- One sheet of one stator tooth. Twelve teeth, each a stack 37.8 mm long, are wound singly and then joined into a ring. Sizes are from the ring's axis, with the tooth along x.
- Inside turns an eight-pole rotor, 20 mm across, at up to 5000 r/min (333 Hz).
- Outside, an aluminium frame with a 36 K6 bore is shrunk on. It must not slip under 0.95 N m at 107 °C.
- The coil has 58 turns of wire, 0.34 mm over the enamel, and needs about 7 mm² on each side of the tooth, plus film 0.125 mm thick all round.
- A plastic end cap plugs 2 mm into each end of the stack, with a tenon 0.94 mm radially by 1.54 mm across, centred at radius 16.8.
- The teeth must locate one another, and are laser-welded along their outer seams before the frame goes on.
- 64.8 million sheets a year.

At 333 Hz thin sheet keeps the iron loss down, so this is 0.35 mm M270-35A, and such numbers call for a progressive die.

The tooth is 3.2 mm wide with a 4.6 mm shoe, and the slot from radius 11.1 to 15.7 holds coil and film. A 20.6 mm bore gives the rotor 0.3 mm of air gap. The outside is 36.06 mm: aluminium outgrows steel by about 0.036 mm when hot, and the grip has to outlast that.

A round tongue, 0.8 mm across, on one end of the yoke enters a groove on the next tooth. At each outer seam a small hollow of 0.2 mm radius keeps the weld bead below the fitted diameter.

Two half-sheared pegs, 1 mm across and 0.2 mm high, press each sheet into the next with 0.02 mm of grip. The slot for the end cap is 0.9 x 1.5 mm, 0.04 mm tighter than its tenon.

The part in FreeCAD (millimetres):

```python
"""Stator lamination. One tooth along x, with a tongue and a groove in its yoke, a slot for the insulators and two half-sheared interlocks."""

import math
import FreeCAD as App
import Part
from FreeCAD import Vector

STATOR_D = 36
TEETH = 12
SHEET_T = 0.35
STATOR_BORE, SHRINK_FIT = 20.6, 0.06  # the welded ring is gauged to 0.012 each way, and stays tight in its K6 bore when hot
TOOTH_W, SHOE_W, SLOT_FROM, SLOT_TO, SLOT_R = 3.2, 4.6, 11.1, 15.7, 0.25
TONGUE_AT, TONGUE_D, BEAD_R = 17, 0.8, 0.2  # the weld bead lies in a groove, under the fitted diameter
PEGS, PEG_D, PEG_H, PEG_GRIP = (12.6, 15), 1, 0.2, 0.02  # interlocks
TENON_AT = 16.8
TENON = (0.9, 1.5)


def tan(degrees):
    return math.tan(math.radians(degrees))


def polar(radius, degrees):
    return radius * math.cos(math.radians(degrees)), radius * math.sin(math.radians(degrees))


def tooth_outline():
    half = 180 / TEETH
    inner, outer = STATOR_BORE / 2, (STATOR_D + SHRINK_FIT) / 2
    side = [(math.sqrt(inner**2 - (SHOE_W / 2)**2), SHOE_W / 2), (SLOT_FROM, SHOE_W / 2), (SLOT_FROM, TOOTH_W / 2), (SLOT_TO, TOOTH_W / 2),
            (SLOT_TO, SLOT_TO * tan(half)), polar(outer, half)]
    right = [Vector(x, -y, 0) for x, y in side]
    left = [Vector(x, y, 0) for x, y in reversed(side)]
    edges = Part.makePolygon(right).Edges
    edges.append(Part.Arc(right[-1], Vector(outer, 0, 0), left[0]).toShape())
    edges += Part.makePolygon(left).Edges
    edges.append(Part.Arc(left[-1], Vector(inner, 0, 0), right[0]).toShape())
    return Part.Face(Part.Wire(edges))


def tenon_outline():
    x, y, c = TENON[0] / 2, TENON[1] / 2, 0.25
    points = [(x, c - y), (x, y - c), (x - c, y), (c - x, y), (-x, y - c), (-x, c - y), (c - x, -y), (x - c, -y)]
    return Part.Face(Part.makePolygon([Vector(TENON_AT + px, py, 0) for px, py in points + points[:1]]))


half = 180 / TEETH
lamination = tooth_outline().extrude(Vector(0, 0, SHEET_T))
corners = [e for e in lamination.Edges
           if abs(e.CenterOfMass.z - SHEET_T / 2) < 0.01 and abs(abs(e.CenterOfMass.y) - TOOTH_W / 2) < 0.01]
lamination = lamination.makeFillet(SLOT_R, corners)

lamination = lamination.fuse(Part.makeCylinder(TONGUE_D / 2, SHEET_T, Vector(*polar(TONGUE_AT, half), 0)))
lamination = lamination.cut(Part.makeCylinder(TONGUE_D / 2, SHEET_T, Vector(*polar(TONGUE_AT, -half), 0)))
for angle in (half, -half):
    lamination = lamination.cut(Part.makeCylinder(BEAD_R, SHEET_T, Vector(*polar(STATOR_D / 2, angle), 0)))
lamination = lamination.cut(tenon_outline().extrude(Vector(0, 0, SHEET_T)))

for x in PEGS:
    lamination = lamination.cut(Part.makeCylinder(PEG_D / 2, PEG_H, Vector(x, 0, 0)))
    lamination = lamination.fuse(Part.makeCylinder((PEG_D + PEG_GRIP) / 2, PEG_H, Vector(x, 0, SHEET_T)))

result = lamination.removeSplitter()
Part.show(result)
```
